Water, leaves and sand rise through this duct from the underside of a pool cleaner to its removable filter, at about 13 m³/h. On one vertical axis, measured up from the machine's underside: the 3 mm floor has an opening 234.4 x 29.4 mm; the underside of the filter bay is at 20.5 mm, with a passage of 168.6 x 29.2 mm; and the filter's socket, 165.4 x 26.4 mm inside, comes down over the duct's top and rests at 153 mm. Fins under the socket open 6.5 mm wider on every side over a height of 20 mm, and lead it onto the duct. The filter is dropped on by hand, often a little askew, and 20,000 ducts are needed a year, fitted before the bay is screwed down.

The duct has to gather dirt over a wide strip and deliver it to a narrower socket. It opens 230 x 25 mm at the floor and narrows to 160 x 21 mm. At 3.6 L/s the water speeds up from 0.63 to 1.1 m/s, so what is picked up keeps rising.

Most of the narrowing happens below the bay. Above that the walls are nearly straight and pass through the bay's floor with about 0.5 mm to spare. The last 3 mm are tapered outside to lead the socket on.

No screws are needed. A lower rim stands in the floor's opening, a 242 x 37 mm flange rests on the floor, and a rib at each end reaches up to the underside of the bay, which holds the duct down.

PP resists pool water. The walls are 2.2 mm thick, but 1.9 mm in the lower rim, 1.8 to 2.8 mm along the sloping ends, and down to 1.1 mm at the tapered top edge. The taper lets one long core draw out downward.

CAD program (CadQuery, mm):

```python
"""Inlet channel. z points up, and the machine's underside is at z = 10."""

import math
import cadquery as cq

DRAFT = 1
SIDES = (1, -1)  # left, right
FLOOR_Z, FLOOR_TOP = 10, 13
SLOT_W, SLOT_L, INLET_Y = 230, 25, -87  # suction slot
BAY_LOW = 33.5
BAY_WALL = 3
CAN_WALL = 2
SHELF_Z = 165
DUCT_X, DUCT_Y = 80, 10.5  # half sizes of the inlet channel's mouth


def lean(height, draft=DRAFT):
    return abs(height) * math.tan(math.radians(draft))


def lofted(levels):
    """A straight-sided body through rounded rectangles, each given by z, half sizes and corner radius."""
    sections = [
        cq.Sketch().rect(2 * x, 2 * y).vertices().fillet(r).moved(cq.Location(cq.Vector(0, 0, z)))
        for z, x, y, r in levels
    ]
    return cq.Workplane("XY", origin=(0, INLET_Y, 0)).placeSketch(*sections).loft(ruled=True)


def rib(x, y, root, tip, r):
    """A rounded block around the slot, narrowing by the draft from root to tip."""
    less = lean(tip - root)
    return lofted([(root, x, y, r), (tip, x - less, y - less, r - less)])


def duct(by):
    """The water's way from the suction slot up to the canister, grown by a wall."""
    levels = [
        (FLOOR_TOP + 2 + by / 2, SLOT_W / 2 + by, SLOT_L / 2 + by),
        (BAY_LOW - 6.5 + by, DUCT_X + 1.6 + by, DUCT_Y + 1.45 + by),
        (SHELF_Z - CAN_WALL + (0 if by else 1), DUCT_X + by, DUCT_Y + by),
    ]
    if by:  # the outside is tapered at the mouth
        z, x, y = levels.pop()
        levels += [(z - 3, x, y), (z, x - by / 2, y - by / 2)]
    return lofted([(z, x, y, min(4 + by, y - DUCT_Y + 4)) for z, x, y in levels])


# It stands in the floor's opening, and the underside of the filter bay holds it down
channel = (
    duct(2.2)
    .union(rib(SLOT_W / 2 + 6, SLOT_L / 2 + 6, FLOOR_TOP, FLOOR_TOP + 3.1, 10))
    .union(rib(SLOT_W / 2 + 2, SLOT_L / 2 + 2, FLOOR_TOP, FLOOR_Z, 6.8))
)
x0, x1 = DUCT_X + 2.5, SLOT_W / 2 - 8
for side in SIDES:
    channel = channel.union(
        cq.Workplane("XY", origin=(side * (x0 + x1) / 2, INLET_Y, FLOOR_TOP + 3))
        .rect(x1 - x0, 2 * 1.1)
        .extrude(BAY_LOW - BAY_WALL - (FLOOR_TOP + 3), taper=DRAFT)
    )
channel = channel.cut(duct(0)).cut(
    rib(SLOT_W / 2 + 0.1, SLOT_L / 2 + 0.1, FLOOR_Z - 0.7, FLOOR_TOP + 2, 4.1)
)

result = channel
```
